The base carries the post, lift drive and head of a benchtop rotary evaporator, next to a round water bath. Positions in mm: x right, y back, z up from the bench; the deck is at z = 67.
- Post: M5 screws from below at (12.5, 20), (12.5, 138), (117.5, 50), (117.5, 138).
- Guide rods, 16 mm, with M8 screws from below at (102, 66) and (102, 130); each brings up to 20 N m.
- Lift screw at (102, 98) on a 24 x 5 mm bearing, 300 N down. Its motor hangs below from z = 59 to 26 and x = 2 to 120, on M4 screws at x -35 and +13, y ±15 from the screw.
- Cable bush for a 10 mm hole at (40, 40).
- The bath, radius 112 about (218, -92) and square in front from x = 122, slides out to the right.
- A glass receiver swings over x < 15, y -160 to -25, down to z = 50.
- Feet 10 mm high. 300 a year.

The base must be a stiff deck with a hollow for the motor and an outline that dodges two round neighbours. At 300 a year that is a sand casting in A356, milled on its seats, with 5 mm walls and 2 degrees of draft, but 1.5 on the foot bosses and 1 in the hollow beside the bath.

The plan is an L. The front arm starts at x = 41, clear of the receiver, and its right side is hollowed to a 114 mm radius, 2 mm off the bath. A wing reaches left to x = -65 with a small foot under it, because the glass hangs on that side. Three M6 feet carry the rest.

The deck is 6 mm thick, but 8 mm under post and drive, on a pad milled at z = 59. That leaves 5 mm under the rods' 3 mm deep sockets and a 3 mm ledge with a 20 mm hole under the bearing, which is pressed in with 0.01 mm. The sockets locate the rods, and their screws clamp them against the moment.

The part in FreeCAD (millimetres):

```python
"""Base."""

import math

import FreeCAD as App
import Part
from FreeCAD import Vector

FIT = 0.01  # interference of the ball bearings in and on their seats
FOOT_H, DECK_Z, DECK_T, CAST_WALL, CAST_DRAFT = 10, 67, 6, 5, 2
FRONT_Y, FRONT_SLOPE = -215, 15
GLASS_Y = -92  # the plane of all glass axes
BATH_X = 218
PLINTH_R = 112
PLINTH_LEFT = 122
BATH_GAP = 2
BASE_PLAN = [(-65, -5, 8), (41, -5, 8), (41, FRONT_Y - 9), (PLINTH_LEFT - BATH_GAP, FRONT_Y - 9), (PLINTH_LEFT - BATH_GAP, GLASS_Y, 8), (146, GLASS_Y), (146, 170, 12), (-65, 170, 40)]
PAD_Z, PAD_PLAN = 59, [(4, 8, 10), (126, 8, 10), (126, 149, 10), (4, 149, 10)]  # machined pad under the post
BASE_FEET, WING_FOOT = [(80, -202), (-26, 144), (135, 159)], (-56, 4)  # one M6 foot in front and two at the rear; the small foot under the wing
FOOT_BOSS = [(8.5, FOOT_H), (10, DECK_Z)]
POST_PORTS = [(12.5, 20), (12.5, 138), (117.5, 50), (117.5, 138)]
GUIDE_X, ROD_YS, LEAD_Y, ROD_D, ROD_SINK = 102, (66, 130), 98, 16, 3
WORM_SCREWS = [(x, y) for x in (-35, 13) for y in (-15, 15)]
DECK_CABLE, THRUST_BEARING = (40, 40), (15, 24, 5)  # a 6802 under the lift screw
CABLE_HOLE = 10


def outline(points, z, inset=0):
    """The wire of a counter-clockwise plan with square corners, rounded where a radius is given."""
    corners = []
    for i, (x, y, *r) in enumerate(points):
        corner = Vector(x, y, z)
        a, b = [(Vector(q[0], q[1], z) - corner).normalize() for q in (points[i - 1], points[(i + 1) % len(points)])]
        side = b.cross(a).z  # 1 at an outer corner, -1 at an inner one
        corner = corner + (a + b) * (side * inset)
        radius = r[0] - side * inset if r else 0
        mid = corner + (a + b) * (radius * (1 - math.sqrt(0.5)))
        corners.append((corner + a * radius, mid, corner + b * radius))
    edges = []
    for i, (start, mid, end) in enumerate(corners):
        edges.append(Part.LineSegment(corners[i - 1][2], start).toShape())
        if (end - start).Length > 1e-6:
            edges.append(Part.Arc(start, mid, end).toShape())
    return Part.Wire(edges)


def drilled(x, y, d, depth, tap, tap_depth):
    """A tapped hole up from the foot plane; the thread is drawn at its major diameter."""
    profile = [(0, 0), (tap / 2, 0), (tap / 2, tap_depth), (d / 2, tap_depth), (d / 2, depth), (0, depth + 0.3 * d), (0, 0)]
    face = Part.Face(Part.makePolygon([Vector(x + r, y, FOOT_H + z) for r, z in profile]))
    return face.revolve(Vector(x, y, 0), Vector(0, 0, 1), 360)


def hole(x, y, radius, depth=9):
    """A hole down from the top of the deck."""
    return Part.makeCylinder(radius, depth, Vector(x, y, DECK_Z - depth))


def deck(plan, wall, front_y):
    """The drafted body of the base with its sloping front; with a wall, the room under it."""
    height = DECK_Z - FOOT_H - (DECK_T if wall else 0)
    draft = height * math.tan(math.radians(CAST_DRAFT))
    body = Part.makeLoft([outline(plan, FOOT_H, wall), outline(plan, FOOT_H + height, wall + draft)], True, True)
    front = Part.makeBox(200, 60, 140, Vector(0, wall - 60, -40))
    front.Placement = App.Placement(Vector(0, front_y, FOOT_H), App.Rotation(Vector(1, 0, 0), -FRONT_SLOPE))
    return body.cut(front)


def foot_bosses(places):
    (r1, z1), (r2, z2) = FOOT_BOSS
    return [Part.makeCone(r1, r2, z2 - z1, Vector(x, y, z1)) for x, y in places]


def base_body(wall=0):
    # the boss of the wing foot fills the first corner of the room, which is rounded wider to take the fillet
    plan = [(-65, -5, 8 + wall), *BASE_PLAN[1:]]
    body = deck(plan, wall, FRONT_Y)
    recess = PLINTH_R + BATH_GAP + wall
    body = body.cut(Part.makeCone(recess, recess + 1, DECK_Z - FOOT_H, Vector(BATH_X, GLASS_Y, FOOT_H)))
    top = DECK_Z - (DECK_T if wall else 0)
    rim = [e for e in body.Edges if abs(e.CenterOfMass.z - top) < 1e-3]
    return body.makeFillet(3 if wall else 1.5, rim)


def base_casting():
    pad = Part.Face(outline(PAD_PLAN, PAD_Z)).extrude(Vector(0, 0, DECK_T))
    room = base_body(CAST_WALL).cut([*foot_bosses([*BASE_FEET, WING_FOOT]), pad])
    return base_body().cut(room)


holes = [drilled(x, y, 5, 18, 6, 14) for x, y in BASE_FEET]
holes.append(drilled(*WING_FOOT, 3.3, 15, 4, 12))
holes += [hole(x, y, 2.75) for x, y in POST_PORTS]
holes.append(hole(*DECK_CABLE, CABLE_HOLE / 2))
for y in ROD_YS:
    holes += [hole(GUIDE_X, y, 4.5), hole(GUIDE_X, y, ROD_D / 2, ROD_SINK)]
holes += [hole(GUIDE_X, LEAD_Y, 10), hole(GUIDE_X, LEAD_Y, (THRUST_BEARING[1] - FIT) / 2, THRUST_BEARING[2])]
holes += [hole(GUIDE_X + x, LEAD_Y + y, 2.25) for x, y in WORM_SCREWS]

result = base_casting().cut(holes)
Part.show(result)
```
